Wash water and milk that run off the top of a milking arm's head must not drip across the window of its laser, and this part keeps them away. It lies on the flat top of the head, held by the two M4 × 10 button screws, 80 mm apart, that also pass 1.9 mm of hood and hold the laser below; measured forward from the screws' line, the top ends at 15 mm, and the 84 mm wide window slopes down and out to 22.5 mm. The laser's light leaves 9 mm ahead of the screws and 23 mm below the top, and rises at 10°, and 200 are needed a year.

A drip falls straight from the edge it reaches, so the edge must lie beyond the window's lowest and most forward point. That is 22.5 mm ahead of the screws, and the visor reaches 26 mm. To each side it runs 14 mm past the window.

It does not shade the laser. From the laser's lenses to the visor's edge is 17 mm, over which light at 10° rises only 3 mm, and it starts 23 mm lower.

A flat plate does this, so there is no bend. I cut it by laser from 1.52 mm 304 sheet, 112 × 34 mm, with 5 mm corners, and have it tumbled until no edge is sharp, because hands and udders come near. The thin sheet matters for the shared screws: 10 − 1.52 − 1.9 leaves 6.6 mm of thread in the laser. Two 4.5 mm holes give the screws some play.

The part in build123d (millimetres):

```python
"""Laser visor. X runs forward from the back of the head, so the screws' line is at X = 140; the head's flat top is Z = 0."""

from functools import cache
from build123d import *

SKIN = 1.52
CLEAR = {3: 3.4, 4: 4.5, 5: 5.5, 6: 6.6, 8: 9, 10: 11, 12: 14}
LASER_SCREWS = 80
LASER_SCREW_X, VISOR = 140, (132, 166, 56)  # visor: back, front, half its width
ADD, CUT = Mode.ADD, Mode.SUBTRACT
WAY = {"x": (1, 0, 0), "y": (0, 1, 0), "z": (0, 0, 1), "-x": (-1, 0, 0), "-y": (0, -1, 0), "-z": (0, 0, -1)}


def across(axis, at):
    return {"x": Plane.YZ.offset(at), "y": Plane.XZ.offset(-at), "z": Plane.XY.offset(at)}[axis]


def outline(plane, corners):
    """A closed sketch. A third number on a corner is its radius."""
    with BuildSketch(plane) as sketch:
        with BuildLine():
            Polyline(*[corner[:2] for corner in corners], close=True)
        make_face()
        for u, v, *radius in corners:
            if radius and radius[0]:
                fillet(sketch.vertices().sort_by_distance((u, v, 0))[0], radius[0])
    return sketch.sketch


def pad(axis, a, b, corners, mode=ADD):
    extrude(outline(across(axis, a), corners), b - a, dir=WAY[axis], mode=mode)


def boss(axis, a, b, d, spots=((0, 0),), mode=ADD):
    with BuildSketch(across(axis, a)) as sketch:
        with Locations(*map(tuple, spots)):
            Circle(d / 2)
    extrude(sketch.sketch, b - a, dir=WAY[axis], mode=mode)


def hole(axis, a, b, d, spots=((0, 0),)):
    boss(axis, a, b, d, spots, CUT)


def rect(u0, u1, v0, v1, r=0):
    return [(u0, v0, r), (u1, v0, r), (u1, v1, r), (u0, v1, r)]


def row(count, pitch, middle=0):
    return [middle + pitch * (k - (count - 1) / 2) for k in range(count)]


def grid(us, vs):
    return [(u, v) for u in us for v in vs]


@cache
def make_laser_visor():  # keeps drips off the window
    with BuildPart() as piece:
        back, front, half = VISOR
        pad("z", 0, SKIN, rect(back, front, -half, half, 5))
        hole("z", 0, SKIN, CLEAR[4], grid([LASER_SCREW_X], row(2, LASER_SCREWS)))
    return piece.part


result = make_laser_visor()
```
